On 200,000 small M8 cable plugs a year, the back has to be sealed to IP68, gripped by fingers and relieved of a 20 N pull on its cable. From the mating face, a turning sleeve ends at 14.4 and must stay free; a rigid 5.4 mm plastic core ends at 23, with three rows of flats, 4.4 across, at 17, 19 and 21; three solder joints reach 25.2, and the cable's 2.6 mm polyurethane jacket starts at 32. The plug fits its socket one way only, so the user must feel or see where pin 4 is, and no part of it may be thicker than 11 mm.

Joints, core and jacket must become one sealed piece, so TPU is moulded straight round them; it is soft enough to bend with the cable and bonds to a polyurethane jacket. A screwed shell would need its own seals.

The front face stands at 15, leaving the sleeve 0.6 of play. Eight millimetres of the core lie inside, where the TPU fills the flats and can neither turn nor pull off. At the back 11 mm of jacket are enclosed, 90 mm² in all, so 20 N gives about 0.2 MPa.

The grip is 8.6 across up to 26, then curves down to a 7 mm tail that ends at 43. Three grooves, 0.4 deep, make the tail more flexible and ease the cable's bend. A pointer raised 0.15 lies opposite pin 4 and points to the socket, so the thumb finds the way in.

The part in CadQuery (millimetres):

```python
"""Plug overmould."""

import math

import cadquery as cq

EDGE_R = 0.3
CABLE_D = 2.6
CORE_D = 0.8
CORE_CIRCLE = 1.3
PIN_CIRCLE = 3.4
PIN_ANGLES = {"1": -90, "3": 90, "4": 0}
RIM_D = 6.8
SHOULDER_Z, CARRIER_D, CARRIER_L = 8.5, 5.4, 23  # the sleeve pushes on this solid shoulder
ANCHOR_ZS, ANCHOR_W, ANCHOR_FLATS = (17, 19, 21), 1, 4.4
BUCKET_D, BUCKET_L = 1.5, 2.2  # the pin's solder cup
GRIP_D, GRIP_Z, GRIP_END = 8.6, 15, 26
ARROW_Z, ARROW_L, ARROW_W, ARROW_H = 19.5, 4, 1.8, 0.15
TAIL_D, TAIL_Z, TAIL_R, PLUG_L = 7, 33.5, 0.8, 43
GROOVE_Z, GROOVE_PITCH, GROOVE_R, GROOVE_DEPTH, GROOVES = 34.8, 2.5, 0.6, 0.4, 3
JACKET_Z = 32


def wired_carrier():
    """What the overmould closes round: carrier, pins, cores and the end of the jacket."""
    carrier = cq.Workplane("XY", origin=(0, 0, SHOULDER_Z)).circle(CARRIER_D / 2).extrude(CARRIER_L - SHOULDER_Z)
    for z in ANCHOR_ZS:  # flats between the pins key the overmould
        carrier = carrier.cut(
            cq.Workplane("XY", origin=(0, 0, z))
            .circle(RIM_D / 2)
            .polygon(4, ANCHOR_FLATS * math.sqrt(2))
            .extrude(ANCHOR_W / 2, both=True)
        )

    bucket = cq.Workplane("XY", origin=(PIN_CIRCLE / 2, 0, CARRIER_L)).circle(BUCKET_D / 2).extrude(BUCKET_L)
    core = (
        cq.Workplane("XY", origin=(PIN_CIRCLE / 2, 0, CARRIER_L + BUCKET_L))
        .circle(CORE_D / 2)
        .workplane(offset=JACKET_Z - CARRIER_L - BUCKET_L)
        .center((CORE_CIRCLE - PIN_CIRCLE) / 2, 0)
        .circle(CORE_D / 2)
        .loft()
    )
    for angle in PIN_ANGLES.values():
        for part in (bucket, core):
            carrier = carrier.union(part.rotate((0, 0, 0), (0, 0, 1), angle))

    jacket = cq.Workplane("XY", origin=(0, 0, JACKET_Z)).circle(CABLE_D / 2).extrude(PLUG_L)
    return carrier.union(jacket)


shoulder, waist = cq.Vector(GRIP_D / 2, GRIP_END), cq.Vector(TAIL_D / 2, TAIL_Z)
grip = (
    cq.Workplane("XZ")
    .moveTo(0, GRIP_Z)
    .lineTo(GRIP_D / 2, GRIP_Z)
    .lineTo(shoulder.x, shoulder.y)
    .tangentArcPoint((shoulder + waist) / 2, relative=False)
    .tangentArcPoint(waist, relative=False)
    .lineTo(TAIL_D / 2, PLUG_L)
    .lineTo(0, PLUG_L)
    .close()
    .revolve(360, (0, 0, 0), (0, 1, 0))
    .edges(">Z").fillet(TAIL_R)
    .edges("<Z").fillet(EDGE_R)
)
grooves = (
    cq.Workplane("XZ")
    .pushPoints([(TAIL_D / 2 + GROOVE_R - GROOVE_DEPTH, GROOVE_Z + i * GROOVE_PITCH) for i in range(GROOVES)])
    .circle(GROOVE_R)
    .revolve(360, (0, 0, 0), (0, 1, 0))
)
# raised pointer opposite pin 4, by which the thumb finds the way in
arrow = (
    cq.Workplane("YZ")
    .polyline([(0, ARROW_Z), (ARROW_W / 2, ARROW_Z + ARROW_L), (-ARROW_W / 2, ARROW_Z + ARROW_L)])
    .close()
    .extrude(-GRIP_D / 2 - ARROW_H)
)

result = grip.cut(grooves).union(arrow).cut(wired_carrier())
```
